A rotor that spins a 0.6 kg wafer cassette at up to 3,200 rpm needs a back plate, 150 a year, that works in deionised water and nitrogen at 60 C, inside a 290 mm bowl. From the spin axis, y up, it centres on a 33.97 mm spigot 4.5 mm high and meets M6 threads at (±25.3, 21.2) and (±18.9, -27.0) in the drive's 90 mm face; in front it carries 11 mm rods at (±67, 0), a 12.7 mm rod at (0, 55) and sheet guides at the corners (±64, 45.5) and (±36, -67), while a 230 mm ring joins the front ends. At top speed the 12.7 mm rod loads the plate most, pulling outward with 530 N and bending it with 17 N m; in this plane the loaded rotor is otherwise 680 g mm too heavy below the axis, and no joint may trap water.

Welded joints leave no crevices, so the plate is 316L like a weldable rotor should be, and is electropolished after welding. It is laser-cut from 6.35 mm plate; the 34 mm pilot is then bored, because a laser edge would not centre a rotor at 3,200 rpm.

The disc is 230 mm across, matching the front ring, and leaves 30 mm to the bowl all round. The 12.7 mm rod's 17 N m, spread over about 40 mm of width, gives roughly 63 MPa.

The rods pass right through holes of 11.1 and 12.8 mm. A 3 mm bevel behind each takes the weld, so the joint has depth where the rod bends most. All three bevels lie outside the drive's 90 mm face.

Four 6.6 mm holes follow the drive's uneven pattern, so the rotor goes on only one way up. Two 10 mm holes at 102 mm radius, below the axis, remove 4 g each. Their 85.5 mm height below the axis takes out the 680 g mm.

The model, in build123d:

```python
"""Upper rotor plate."""

import math
from build123d import *

Z = Vector(0, 0, 1)
CUT = Mode.SUBTRACT


def polar(radius, angle):
    return radius * math.cos(math.radians(angle)), radius * math.sin(math.radians(angle))


def both_sides(*points):
    return [(side * x, y) for x, y in points for side in (-1, 1)]


def on(points, z=0):
    return [(x, y, z) for x, y in points]


def place(at, z=Z, x=None):
    """A location at a point, with its z axis along a direction."""
    return Plane(origin=at, x_dir=x, z_dir=z).location


def places(points, z=Z):
    return [place(point, z) for point in points]


PLATE6 = 6.35
ROTOR_D = 230
ROTOR_SCREWS = both_sides(polar(33, 40), polar(33, -55))
ROTOR_PILOT = 34
SLEEVE_D = 12.7
ROD_HOLE, FOOT_HOLE, WELD_BEVEL = 11.1, 12.8, 3  # the rods are TIG welded from behind and dressed flush, and fused shut in front
WAFER_OFFSET, WAFER_GAP = 2.5, 1.2  # spinning presses the wafers into their slots
UPPER_WAFER = 100
UPPER_RODS = both_sides((67, 0))
UPPER_KEEPERS = [(0, UPPER_WAFER / 2 + WAFER_GAP + SLEEVE_D / 2 - WAFER_OFFSET)]
UPPER_PLATE_BALANCE = [(10, -57)]
BALANCE_R = 102


def discs(diameter, points=((0, 0),)):
    with BuildSketch(mode=Mode.PRIVATE) as sketch:
        with Locations(*points):
            Circle(diameter / 2)
    return sketch.sketch


def pad(sketch, start, end, plane=Plane.XY, mode=Mode.ADD):
    """Extrudes a sketch between two heights over a plane."""
    extrude(plane.offset(start) * sketch, amount=end - start, dir=plane.z_dir, mode=mode)


def pocket(sketch, start, end, plane=Plane.XY):
    pad(sketch, start, end, plane, CUT)


def balance_holes(holes, start, end):
    for diameter, angle in holes:
        pocket(discs(diameter, both_sides(polar(BALANCE_R, angle))), start, end)


rods = UPPER_RODS
keepers = UPPER_KEEPERS
balance = UPPER_PLATE_BALANCE

with BuildPart() as part:
    pad(discs(ROTOR_D), -PLATE6, 0)
    pocket(discs(ROTOR_PILOT), -PLATE6, 0)
    pocket(discs(6.6, ROTOR_SCREWS), -PLATE6, 0)
    for hole, points in ((ROD_HOLE, rods), (FOOT_HOLE, keepers)):
        with Locations(*places(on(points, -PLATE6), -Z)):
            CounterSinkHole(hole / 2, hole / 2 + WELD_BEVEL, counter_sink_angle=90)
    balance_holes(balance, -PLATE6, 0)

result = part.part
```
